- **Job:** the turning element of a small chemical valve. It opens, shuts and seals, without rubber or grease.
- **Datum:** flow axis at z = 0, plug axis upright.
- **Body:** PFA barrel, Ø16.5 mm outside, bore Ø10 H7 from z = −6.5 to 6.5, entered from above. Two opposite Ø4 mm ports at z = 0.
- **Handle:** a Ø6.1 mm rod, 37 mm long, crossing at z = 15.2. It must lie parallel to the flow when open.
- **Retainer:** a slit ring with a lip of Ø9 × 2 mm, its upper face at z = −6.7. Below the lip is a recess of Ø10.6 × 2.3 mm.
- **Loads:** 0.68 N·m from the handle, though turning should need 0.6 at most; a 100 N upward pull; 3.45 bar at 65 °C.
- **Flow:** 4 l/min of water at 1 bar drop, with at most 0.1 ml trapped when shut.
- **Medium:** strong acids and solvents.
- **Number:** 5,000 a year.

It must slide dry and resist everything in the line, so it is virgin PTFE. PTFE can't be melt moulded, so it is turned from rod, with shank, shoulder, groove and bead in one chucking.

The shank is Ø10.15 ±0.015 mm. It stretches the barrel and seals with about 2.8 MPa when new, at roughly 0.5 N·m to turn. A taper 0.8 mm long starts it into the bore.

The flow hole is Ø3.2 mm: about 4.8 l/min, and 0.08 ml trapped. It is drilled in the same clamping as the Ø6 mm handle hole, so the two stay parallel. The handle hole is 0.1 mm under the rod for a press fit.

The head is Ø14.8 × 16.5 mm and leaves 4.8 mm above the handle hole. Its shoulder sets the flow hole at port height.

At the tail, a Ø8.9 mm groove 2.2 mm wide takes the lip with 0.2 mm of play. The Ø9.8 mm bead below has a square face that overlaps the lip by 0.4 mm a side, and a tapered end to spread the ring.

CAD program (build123d, mm):

```python
"""Plug."""

from math import radians, tan
from build123d import *

BARREL_H = 13
BORE_D = 10  # seat of the plug, reamed H7
END_PLAY = 0.2  # lets the lip snap home under the tallest barrel
LIP_D, LIP_H = 9, 2  # snaps into the plug's groove
LEAD_L, LEAD = 1.2, tan(radians(20))  # lead-in on lip and bead
HEAD_D, HEAD_H, HEAD_R = 14.8, 16.5, 2
SHANK_D = BORE_D + 0.15
SHANK_LEAD = 0.8
ORIFICE_D = 3.2  # parallel to the handle
BEAD_D, BEAD_H = 9.8, 2
GROOVE_D, GROOVE_W = LIP_D - 0.1, LIP_H + END_PLAY
PIN_HOLE_D, PIN_Z = 6, 15.2
SHOULDER_Z = BARREL_H / 2
TOP_Z = SHOULDER_Z + HEAD_H
CATCH_Z = -SHOULDER_Z - GROOVE_W
TAIL_Z = CATCH_Z - BEAD_H

with BuildPart() as plug:
    with BuildSketch(Plane.XZ) as half:  # bead, groove, shank, head
        Polygon((0, TAIL_Z), (BEAD_D / 2 - LEAD_L * LEAD, TAIL_Z), (BEAD_D / 2, TAIL_Z + LEAD_L), (BEAD_D / 2, CATCH_Z),
                (GROOVE_D / 2, CATCH_Z), (GROOVE_D / 2, -SHOULDER_Z),
                (BEAD_D / 2, -SHOULDER_Z), (SHANK_D / 2, SHANK_LEAD - SHOULDER_Z), (SHANK_D / 2, SHOULDER_Z),
                (HEAD_D / 2, SHOULDER_Z), (HEAD_D / 2, TOP_Z), (0, TOP_Z), align=None)
        fillet(half.vertices().group_by(Axis.Y)[-1].sort_by(Axis.X)[-1], HEAD_R)
    revolve(axis=Axis.Z)
    with Locations(Plane.XZ):
        Hole(ORIFICE_D / 2)
        with Locations((0, PIN_Z)):
            Hole(PIN_HOLE_D / 2)

result = plug.part
```
